- Two halves of a robot's bell-shaped skirt meet in an upright seam at each side. This part and an upper tab together keep their edges flush.
- Skirt: formed ABS sheet, 3 mm thick, painted outside. There is a 0.6 mm gap at the seam.
- Datum: the seam plane, and the floor.
- Inside radius of the skirt: about 189 mm at 560 mm above the floor, narrowing to about 184 mm at 590 mm.
- The part stays on one half; each half carries one, at opposite seams. The rear half is taken off for service, straight away from the seam plane, and must slide on again without being guided by hand.
- At each seam an upper tab, bonded to the other half at 700 to 730 mm above the floor, reaches behind the half that carries this part.
- Nothing may show outside.
- It carries no weight, only the spring of the sheet's edge. Indoor use.
- Needed: two a year.

The tab has to belong to one half and only guide the other, so it is a curved strip with a bonded end and a free tongue. It is printed in ABS, the skirt's own plastic, so that solvent cement joins the two with no screw showing. Printing also follows the skirt's double curve, which a cut strip would not.

The bonded end reaches 30 mm from the seam and is 30 mm high, with only 0.05 mm left for the cement. The tongue reaches 15 mm past the seam and stands 0.5 mm off the other half. That keeps the other half's edge from sinking further inward than 0.5 mm, and is loose enough to slide. It can't keep that edge from standing outward; the upper tab does that, 110 mm higher up. Because the skirt curves inward away from the seam, the tongue's tip lies 0.6 mm further in than its root. With the 0.5 mm gap, the oncoming sheet would clear a square tip by only 1.1 mm: an edge that has sprung further in would butt against it and have to be guided by hand. So the tongue's outer face is bevelled over its last 6 mm, 2 mm deep at the tip. That leaves at least 0.8 mm of plastic there, and lets in an edge that is up to 3 mm off. The upper tab's tip is square too, and the rear half still has to be guided there; that tab's designer is asked for the same bevel, 2 mm deep over the last 6 mm. The strip is about 3 mm thick, like the skirt.

CAD program (CadQuery, mm):

```python
"""Lower seam tab."""

import cadquery as cq

SKIRT = [(307, 35), (316, 46), (323, 61), (326, 85), (320, 121), (301, 187), (258, 313), (220, 438), (192, 563), (174, 680), (163, 772)]  # radius, height
SKIRT_WALL = 3
SKIRT_SEAM = 0.6
CROWN_R, CROWN_Z = max(SKIRT)  # where the skirt is widest
TAB, TAB_Z = 30, 560
BEVEL, BEVEL_SLOPE = 2, 0.4  # depth at the tongue's tip, and rise toward the seam: it runs out after 6


def skirt_room(extra=0.0):
    """A full round body about Z under the skirt's curve, moved inward by the wall and extra."""
    inset = SKIRT_WALL + extra
    curve = cq.Edge.makeSpline([cq.Vector(r, z, 0) for r, z in SKIRT])
    spots = sorted([0.008, 0.016, 0.037, 0.062] + [k / 40 for k in range(41)])
    points = [curve.positionAt(s) + curve.tangentAt(s).cross(cq.Vector(0, 0, -inset)) for s in spots]
    return (
        cq.Workplane("YZ")
        .moveTo(0, points[0].y)
        .lineTo(points[0].x, points[0].y)
        .spline([(p.x, p.y) for p in points[1:]], includeCurrent=True)
        .lineTo(0, points[-1].y)
        .close()
        .revolve(360, (0, 0, 0), (0, 1, 0))
    )


def tab_half(y0, y1, gap):
    block = cq.Workplane("XY", origin=(0, y0, TAB_Z)).box(CROWN_R, y1 - y0, TAB, centered=False)
    return block.intersect(skirt_room(gap))


def make_lower_seam_tab():
    """Bonded inside one half of the skirt; its tongue keeps the other half from sinking inward."""
    tab = (
        tab_half(-TAB, -SKIRT_SEAM, 0.05)
        .union(tab_half(-SKIRT_SEAM, TAB / 2, 0.5))
        .cut(skirt_room(3.3))
    )

    # the bevel, along the tip's outer edge, leads the oncoming half over the tongue
    tip = tab.faces(">Y")
    low, high = [max(v.X for v in tip.vertices(end).vals()) for end in ("<Z", ">Z")]
    bevel = cq.Plane(
        origin=(low - BEVEL, TAB / 2, TAB_Z),
        xDir=(BEVEL_SLOPE, -1, 0),
        normal=(-1, -BEVEL_SLOPE, (high - low) / TAB),
    )
    return tab.cut(cq.Workplane(bevel).rect(3 * TAB, 3 * TAB).extrude(-TAB))


result = make_lower_seam_tab()
```
